Anyone must be able to stop a robotic mower by pressing this key on its top, with a hand or a foot, in sun and rain, and a blow of 500 N mustn't break the switch beneath. The key moves in a round well of 56 mm; above the well's floor, a fixed bezel with a 48.6 mm opening has its underside at 18.5 mm and its top at 21 mm, and the switch's button, 10 mm across, stands in the middle with its top at 8 mm, opens its contact after 1 mm and may be pushed 3 mm at most. A return spring, 24 mm outside and 22 mm inside, stands on the floor round the switch and is 22.5 mm long when fitted; 1,500 keys are needed a year.

The switch needs more than 1 mm and less than 3 mm, so I give the key 2.5 mm of travel and let it end on something solid. A skirt of 55.2 mm hangs 2.5 mm above the well's floor and lands there. Its foot is 2 mm thick and has about 330 mm² of area, so 500 N presses it with 1.5 MPa, and the switch would keep 0.5 mm in reserve if the top didn't bend.

The key is moulded in red ASA, which keeps its colour in the sun. The 48 mm top passes the bezel and stands 4 mm proud of it, easy to find with a palm or a shoe. Where the top widens into the skirt, a ledge bears up against the bezel and keeps the key in.

Inside, an 8 mm post reaches down to the button and just touches it at rest, so no travel is lost. The post is cored against a sink mark in the top. A core of 4.4 mm would leave a wall of 2.05 mm at the root, 82% of the top's 2.5 mm, and a faint mark would show. So the core is 5.5 mm at its mouth, which leaves a wall of 1.5 mm at the root, or 60%, and 1 mm at the tip. A ring of 21.4 mm centres the spring.

The skirt alone wouldn't guard the switch against the blow. The top is a plate of 2.5 mm, 43.2 mm across inside its wall; with ASA at 2,200 MPa, 500 N from a heel on its middle 25 mm would bend it in by at least 0.8 mm after the skirt has landed: 0.8 mm if the wall held its edge rigid, and about 2.6 mm if the edge could turn freely. The post would pass that on, at least 3.3 mm in all, so the button would come to its end at 3 mm and the switch would take part of the blow. A ring 3 mm long would do to centre the spring, but I make it 20 mm long, so that it lands on the well's floor together with the skirt and holds up the middle of the top. Its bore of 18.4 mm clears the switch's collar, which is 15 mm across, and its wall tapers from 1.5 to 0.8 mm, where 500 N presses it with 10 MPa. The top then gives about 0.3 mm at most over the post, within the 0.5 mm.

The model, in OpenSCAD:

```openscad
/*
Stop key. Its skirt and the spring's ring land on the floor of the well, to keep a blow off the switch.

The origin is in the middle of the key's top, 25 mm above the well's floor, and z points up.
BEZEL_Z, WELL_Z, PLUNGER_Z and KEY_TOP are heights above the ground on which the mower stands.
*/

$fn = 96;
eps = 0.01;

DRAFT = 1;
BEZEL_Z = 277;
WELL_D = 56;
WELL_Z = 256;
SWITCH_TRAVEL = 3;
KEY_D = 48;
KEY_TOP = 281;
KEY_TRAVEL = 2.5;
THIN = 2.5;  // wall of the small mouldings
KEY_SPRING_WIRE = 1.0;
KEY_SPRING_OUTER = 24;

PLUNGER_Z = WELL_Z + 3 + SWITCH_TRAVEL + 2;
KEY_FOOT = WELL_Z + KEY_TRAVEL - KEY_TOP;
KEY_SKIRT_R = WELL_D / 2 - 0.4;

r = KEY_D / 2;
skirt = KEY_SKIRT_R;
ledge = BEZEL_Z - THIN - KEY_TOP;
foot = KEY_FOOT;
plunger = PLUNGER_Z - KEY_TOP;
seat = KEY_SPRING_OUTER - 2 * KEY_SPRING_WIRE - 0.6;

function xy(p) = [p[0], p[1]];
function unit(v) = v / norm(v);

// Arc of radius r that rounds the corner p between its neighbours a and b.
function arc(a, p, b, r) =
    let (
        u = unit(a - p),
        v = unit(b - p),
        half = acos(u * v) / 2,
        centre = p + unit(u + v) * r / sin(half),
        start = p + u * r / tan(half) - centre,
        from = atan2(start[1], start[0]),
        turn = sign(cross(p - a, b - p)) * (180 - 2 * half),
        steps = ceil($fn / 4)
    )
    [for (i = [0 : steps]) centre + r * [cos(from + turn * i / steps), sin(from + turn * i / steps)]];

// A face from corners (u, v) or (u, v, radius).
module outline(points) {
    n = len(points);
    polygon([
        for (k = [0 : n - 1])
            each len(points[k]) > 2
                ? arc(xy(points[(k + n - 1) % n]), xy(points[k]), xy(points[(k + 1) % n]), points[k][2])
                : [points[k]]
    ]);
}

// Section of a round wall under the top, with radii at its root; both sides are drafted.
module wall(outer, inner, end) {
    taper = (-THIN - end) * tan(DRAFT);
    polygon([
        [inner, -THIN + eps], [outer, -THIN + eps], [outer, -THIN],
        [outer - taper, end], [inner + taper, end], [inner, -THIN]
    ]);
}

rotate_extrude() {
    outline([
        [0, 0], [r - 0.2, 0, 3], [r, ledge], [skirt - 0.2, ledge],
        [skirt, foot], [skirt - 2, foot], [skirt - 2.2, ledge - 2],
        [r - 2.2, ledge - 2], [r - 2.4, -THIN, 1], [0, -THIN]
    ]);

    // the plunger's socket, 5.5 wide at its mouth
    wall(8 / 2, 5.5 / 2 - (-THIN - plunger) * tan(DRAFT), plunger);

    // the spring's ring, as deep as the skirt, so that it holds up the middle of the top
    wall(seat / 2, (seat - 3) / 2, foot);
}
```
